- Fixed lining inside a robot's hollow roll gear. It keeps motor leads off the turning parts and gives a shaft seal its running surface.
- Datum: rear face of the housing wall, distances forward.
- Held in the wall: a 54 mm bore, 5 mm long. It goes in from the rear.
- Passes through the gear's turning input, 55.1 mm bore.
- A lip seal for a 54 mm shaft runs on it from 71 to 79 mm, turning ±200° at up to 470°/s. The seal is slid on from the front.
- Inside stands a 38 mm tube, with leads up to 5.3 mm thick beside it.
- Grease outside, cables inside.
- 30 a year.

There are 55.1 mm outside and a 38 mm tube inside, and the leads need 5.3 mm between. A sleeve of 54 mm outside and 51 mm inside leaves (51 − 38) / 2 = 6.5 mm for them, and 0.55 mm to the turning gear. That makes the wall 1.5 mm. It has to be steel: a seal lip would wear aluminium, and a wall this thin must stand being pressed in. C45 bar is turned in one piece.

Only the 5 mm in the housing wall are larger, by 0.08 mm, for the press fit. The rest stays at 54 mm, so only that last stretch is pressed. A 59 mm collar, 3 mm thick, stops the sleeve against the wall's rear face and takes the push of the press.

The front end is at 81 mm. Its last 2 mm taper down to 52.8 mm, and the cylinder is still full under the whole seal. But this taper alone doesn't save the seal's lip: unstretched, a lip is 1 to 2 mm smaller than its shaft, so it can catch on the end and be cut. A 54 mm shaft should taper to 50 mm, 2.8 mm less than here, and the 51 mm bore leaves no metal for that. So the seal must go on over a cone of 0.2 mm plastic film, 50 mm at its nose, that covers the taper and the first 2 mm of the cylinder. The film is then pushed off forward and drawn out through the bore, before the 38 mm tube goes in. The bore's ends are opened out, so no edge rubs the leads.

The part in FreeCAD (millimetres):

```python
"""Roll sleeve. z = 0 is the rear face of the housing wall, and z points rearward: the front end lies at z = -81."""

import FreeCAD as App
import Part
from FreeCAD import Vector

TIGHT = 0.08

BARREL_FRONT = 250
BULKHEAD = (193, 210)
FOREARM_ROOT = BARREL_FRONT + 2
ROLL_HUB_DEEP = 20
SLEEVE_D = 54
SLEEVE_BORE = 51
SLEEVE_END = BULKHEAD[0] - FOREARM_ROOT - ROLL_HUB_DEEP - 2
ROLL_SLEEVE = [(SLEEVE_BORE / 2 + 0.4, SLEEVE_END), (SLEEVE_D / 2 - 0.6, SLEEVE_END), (SLEEVE_D / 2, SLEEVE_END + 2), (SLEEVE_D / 2, -6), (SLEEVE_D / 2 + TIGHT / 2, -5), (SLEEVE_D / 2 + TIGHT / 2, 0),
               (29.5, 0), (29.5, 3), (SLEEVE_BORE / 2 + 2, 3), (SLEEVE_BORE / 2, 1), (SLEEVE_BORE / 2, SLEEVE_END + 2)]


def lathe(profile):
    points = [Vector(x, 0, z) for x, z in profile]
    face = Part.Face(Part.makePolygon(points + points[:1]))
    return face.revolve(Vector(0, 0, 0), Vector(0, 0, 1), 360)


result = lathe(ROLL_SLEEVE)
Part.show(result)
```
